- Visible top plate of a classroom robot car. It locates two pieces that lie on the flat lid beneath it, and a third, the head's foot, that stands on the plate itself.
- Datum: centre of the lid, which is 143 × 73 mm; y lengthwise, front negative.
- Controller carrier: 57.4 × 86.8 × 4 mm, corners 3.7 mm, centre (0, 8.3). Pupils lift it out and drop it back, and it should lie flush.
- Nameplate: 49.4 × 17.4 × 2 mm, corners 6.2 mm, centre (0, −52).
- Wires rise through a 20 × 9 mm slot in the lid at (0, 59.5) and run forward over the carrier.
- The head's foot, 62 × 30 mm, stands over the nameplate. Eight 3 mm steel pins project 0.5 mm from it at x ±4 and ±28, y −64 and −40. Magnets of 3 × 2 mm in the deck hold them; the deck must stop the foot from sliding.
- Yearly need: 400.

The deck's job is to make recesses on a flat lid. A separate plate with through-cut windows does this with less cutting than pockets milled in one thick lid. It is routed from 4 mm white ABS, the carrier's own thickness.

The plate is 140 × 70 mm, 1.5 mm inside the lid all round. The two windows give carrier and nameplate 0.3 mm on each side. Beside the carrier 6 mm of deck remains, and 7.6 mm between the windows, just enough for the rear row of magnets. The wire opening runs into the carrier's window, which gives the wires and their plugs a wide way through.

The magnet pockets are 3.1 mm wide and 2.5 mm deep, which sinks the magnets by 0.5 mm. The pins drop into the 3.6 mm mouths above them, so the pocket edges take side loads and the magnets only pull. Under each pocket 1.5 mm is left.

The part in CadQuery (millimetres):

```python
"""Deck."""

import cadquery as cq

SIDES = (-1, 1)


def corners(x, y):
    return [(i * x, j * y) for j in SIDES for i in SIDES]


PAN_Y = -52
EDGE_BREAK = 0.4
SEAT_PITCH = 24
SEAT_X = 16
MAGNET_D = 3
MAGNET_H = 2
GLUE_PLAY = 0.1
SEAT_SINK = 0.5
SEAT_MOUTH = 3.6
SEAT_WINDOW = (50, 18, 6.5)
SEAT_MAGNETS = [(side * SEAT_X + x, y) for side in SIDES for x, y in corners(SEAT_PITCH / 2, SEAT_PITCH / 2)]
DECK_MAGNETS = [(x, PAN_Y + y) for x, y in SEAT_MAGNETS]
SLOT_Y, SLOT_L, SLOT_W = 59.5, 20, 9
DECK_W = 70
DECK_L = 140
DECK_T = 4
DECK_R = 7
WELL_Y, WELL = 8.3, (58, 87.4, 4)


def rounded_plate(width, length, radius, y=0):
    return (
        cq.Workplane("XY")
        .center(0, y)
        .rect(width, length)
        .extrude(DECK_T)
        .edges("|Z")
        .fillet(radius)
    )


window = rounded_plate(*SEAT_WINDOW, y=PAN_Y)
slot = rounded_plate(SLOT_L, 2 * SLOT_W, SLOT_W / 2, y=SLOT_Y - SLOT_W / 2)
well_top = WELL_Y + WELL[1] / 2
well = (
    rounded_plate(*WELL, y=WELL_Y)
    .union(slot)
    .edges("|Z")
    .edges(cq.selectors.BoxSelector((-SLOT_L, well_top - 0.01, 0), (SLOT_L, well_top + 0.01, DECK_T)))
    .fillet(WELL[2] - 1)
)

deck = (
    rounded_plate(DECK_W, DECK_L, DECK_R)
    .faces(">Z")
    .edges()
    .chamfer(EDGE_BREAK)
    .cut(window)
    .cut(well)
)

result = (
    deck.faces(">Z")
    .workplane(origin=(0, 0, DECK_T))
    .pushPoints(DECK_MAGNETS)
    .cboreHole(MAGNET_D + GLUE_PLAY, SEAT_MOUTH, SEAT_SINK, MAGNET_H + SEAT_SINK)
)
```
